- Takes one valve's place in a row on a rail, and gives the rail's galleries a second air feed and two more exhausts, from above.
- Datum: front end, middle of the width, underside (mm).
- Neighbouring valves are 10.3 wide at 10.5 pitch and 88.7 long.
- The rail's gasket has 1 mm cross beads at y 9.75, 17.95, 24.25, 28.75, 35.05 and 43.25. Exhaust 3 lies between the first two, supply 1 between the middle two, exhaust 5 between the last two. The ports between these must be shut.
- Pilot holes at (-0.8, 54) and (3.4, 50.5) must be shut too.
- M2 screws at y 2.6 and 50.5, heads 4 across, seated at z 31.
- On top: one M7 fitting and two M7 silencers, each 9.8 across with a 4 mm bore; the fitting is tightened to 2 Nm.
- 8 bar. 20,000 a year.

Three M7 threads in a part about 10 mm wide leave walls of 1.65 mm, and fittings are tightened into them, so it is metal: 6063-T6, sawn from extruded bar, milled from both sides, drilled and tapped.

The threads stand at y 13.5, 25.5 and 37.5, which leaves 2.2 mm between the 9.8 mm fittings. They start from a flat deck at z 29.5.

Each 6 mm drilling meets a slot milled from below, 5.5 x 2.5 mm, at y 15, 26.5 and 38. The slots fall between the gasket's beads, and their 12.4 mm² matches the fittings' 4 mm bores, so they don't throttle the feed. Apart from the screw holes, the rest of the underside is flat and shuts the unused ports and pilot holes.

The screws sit in 5 mm recesses. Two collars at the rear repeat the outline of the valves.

CAD program (OpenSCAD, mm):

```openscad
// Supply plate.

$fn = 96;

M7 = [7, 1, 6];  // thread, pitch, drill
M7_DEPTH = 6;  // tapped
VALVE_W = 10.3;
VALVE_L = 88.7;
CAP_L = 5.5;
BODY_L = 42;
BODY_H = 29.5;
BOSS_H = 33;
HOOD_H = 31;
MID = CAP_L + BODY_L / 2;
CAP_LIP = 7.2;
BOSS_FRONT = 44;
BOSS_BACK = 53.5;
SCREW_YS = [2.6, 50.5];
SCREW_SEAT = 31;
SCREW_HOLE = 2.2;
SCREW_RECESS = 5;
PILOT_YS = [62.5, 77.5];
COLLAR_D = 7.8;
COLLAR_TOP = 34;
COLLAR_HOLE = 4.2;
COLLAR_BEVEL = 0.7;
FEED_YS = [13.5, 25.5, 37.5];
FEED_SLOT = [5.5, 2.5];
FEED_SLOTS = [for (y = [-11.5, 0, 11.5]) MID + y];
FEED_FLOOR = 4;
DECK = [CAP_LIP + 0.1, BOSS_FRONT + 2];
SLOPE_FOOT = BOSS_BACK + BOSS_H - HOOD_H;
eps = 0.01;

// An upright hole from z0 to z1.
module hole(y, d, z0, z1) {
    translate([0, y, z0]) cylinder(d = d, h = z1 - z0);
}

module front_screw_seat() {
    hole(SCREW_YS[0], SCREW_RECESS, SCREW_SEAT, BOSS_H + eps);
    translate([-1.5, -1, SCREW_SEAT])
        cube([3, SCREW_YS[0] + 1, BOSS_H - SCREW_SEAT + eps]);
}

// Plain collars: the valves' have undercuts at the foot for a snap-on cap,
// which an end mill can't reach from above.
module collars() {
    for (y = PILOT_YS)
        translate([0, y, 0])
            rotate_extrude()
                polygon([
                    [COLLAR_HOLE / 2, HOOD_H - eps],
                    [COLLAR_D / 2, HOOD_H - eps],
                    [COLLAR_D / 2, HOOD_H],
                    [COLLAR_D / 2 - 0.05, COLLAR_TOP - COLLAR_BEVEL],
                    [COLLAR_D / 2 - COLLAR_BEVEL, COLLAR_TOP],
                    [COLLAR_HOLE / 2, COLLAR_TOP]
                ]);
}

module plate() {
    difference() {
        rotate([90, 0, 90])
            linear_extrude(VALVE_W, center = true)
                polygon([
                    [0, 0], [VALVE_L, 0], [VALVE_L, HOOD_H],
                    [SLOPE_FOOT, HOOD_H], [BOSS_BACK, BOSS_H], [DECK[1], BOSS_H],
                    [DECK[1], BODY_H], [DECK[0], BODY_H], [DECK[0], BOSS_H], [0, BOSS_H]
                ]);
        front_screw_seat();
        hole(SCREW_YS[1], SCREW_RECESS, SCREW_SEAT, BOSS_H + eps);
    }
    collars();
}

module feed_slot() {
    hull()
        for (side = [-1, 1])
            translate([side * (FEED_SLOT[0] - FEED_SLOT[1]) / 2, 0])
                circle(d = FEED_SLOT[1]);
}

difference() {
    plate();
    for (y = SCREW_YS)
        hole(y, SCREW_HOLE, -eps, SCREW_SEAT + eps);
    for (y = FEED_SLOTS)
        translate([0, y, -eps])
            linear_extrude(FEED_FLOOR + 0.5 + eps) feed_slot();
    for (y = FEED_YS) {
        hole(y, M7[0], BODY_H - M7_DEPTH, BODY_H + eps);
        hole(y, M7[2], FEED_FLOOR, BODY_H + eps);
    }
}
```
